A bench robot carries its electrics on a floor that a fitter can lower for service. x is from the centre line, y from the base's front end.

- It hangs from two flanges whose inner edges are at x ±188, by M4 screws at x ±194, y 45, 190, 334, 479.
- Room: x ±208 between the feet's stems, y -6 to 530. Lower down, the feet's pads leave only x ±202. The feet are screwed in after the floor, but stay on when it is lowered for service.
- Motor supply at (125, 335): M4 at ±25, ±75. Logic supply at (135, 140): M3 at y ±27.5. Relay at (45, 120): M3 at y ±25.
- Controller board at (-95, 95): M3 at x 0, ±80, y ±55. Drive boards at x -108, y 225, 315, 405: M3 at x -70, 25, 70, y ±30. All boards stand clear of the floor.
- Cable saddles, M3, at (-22, 350), (-11, 295), (12, 250).
- The electrics weigh 1.5 kg and need an earth point.
- A 60 mm fan at the back left draws air through the base.
- 200 a year.

A flat plate does this job: all units stand on one face, and the flanges hold both long edges. I laser-cut it from 1.5 galvanised steel, with no bends.

It measures 400 x 524 and overlaps each flange by 12. The feet's pads are 404 apart: an overlap of 15 would catch them by 1 on each side, and all four feet would have to be unscrewed first. This width passes them by 2, so for service the robot is set on a stand under its sides, and the floor is lowered with the feet left on. Electrics and plate weigh about 40 N together. Taken as evenly spread, they sag it 5 x 40 x 388³ / (384 x 210,000 x 147) = 1 mm, which the boards and the space below allow.

The 24 board fixings are 4.2 holes for self-clinching standoffs, so boards come off from above without loose nuts. The earth stud at (70, 480) is pressed in too. Steel also lets toothed washers bite for the earth bond.

Seventeen slots of 50 x 4 lie at the front right, diagonally opposite the fan, so air crosses the whole floor. Their 33 cm² exceeds the 28 cm² of a 60 mm circle.

The model, in CadQuery:

```python
"""Tray."""

import cadquery as cq

SIDES = (-1, 1)
CLEARANCE = {3: 3.4, 4: 4.5}
BASE_LENGTH = 524
TRAY_T, TRAY_HALF, TRAY_SCREW_X, TRAY_SCREW_YS = 1.5, 200, 194, (45, 190, 334, 479)  # passes between the feet's pads, at 202
CONTROLLER_AT = (-95, 95)
CONTROLLER_HOLES = [(x, s * 55) for x in (-80, 0, 80) for s in SIDES]
DRIVES_AT = [(-108, 405), (-108, 315), (-108, 225)]
DRIVE_HOLES = [(x, s * 30) for x in (-70, 25, 70) for s in SIDES]
MOTOR_SUPPLY_AT = (125, 335)
MOTOR_SUPPLY_HOLES = [(a * 25, b * 75) for a in SIDES for b in SIDES]
LOGIC_SUPPLY_AT = (135, 140)
LOGIC_SUPPLY_HOLES = [(0, -27.5), (0, 27.5)]
RELAY_AT = (45, 120)
RELAY_HOLES = [(0, -25), (0, 25)]
HARNESS_TIES = [(-22, 350), (-11, 295), (12, 250)]
EARTH_AT = (70, 480)
VENTS = [(x, 45) for x in range(10, 171, 10)]


def around(centre, points):
    return [(centre[0] + a, centre[1] + b) for a, b in points]


STANDOFFS = around(CONTROLLER_AT, CONTROLLER_HOLES) + [p for at in DRIVES_AT for p in around(at, DRIVE_HOLES)]
# diameter and places
TRAY_HOLES = {
    "screws": (CLEARANCE[4], [(s * TRAY_SCREW_X, y) for s in SIDES for y in TRAY_SCREW_YS]),
    "motor supply": (CLEARANCE[4], around(MOTOR_SUPPLY_AT, MOTOR_SUPPLY_HOLES)),
    "logic supply": (CLEARANCE[3], around(LOGIC_SUPPLY_AT, LOGIC_SUPPLY_HOLES)),
    "relay": (CLEARANCE[3], around(RELAY_AT, RELAY_HOLES)),
    "tie mounts": (CLEARANCE[3], HARNESS_TIES),
    "standoffs": (4.2, STANDOFFS),
    "earth stud": (4, [EARTH_AT]),
}


def tray_plate():
    """Carries the electrics, and lets the cooling air in."""
    return (
        cq.Workplane("XY")
        .center(0, BASE_LENGTH / 2)
        .rect(2 * TRAY_HALF, BASE_LENGTH)
        .extrude(TRAY_T)
        .edges("|Z")
        .fillet(3)
        .faces(">Z")
        .workplane(origin=(0, 0, 0))
        .pushPoints(VENTS)
        .slot2D(50, 4, 90)
        .cutThruAll()
    )


plate = tray_plate()
for diameter, points in TRAY_HOLES.values():
    plate = plate.faces(">Z").workplane(origin=(0, 0, 0)).pushPoints(points).hole(diameter)

result = plate
```
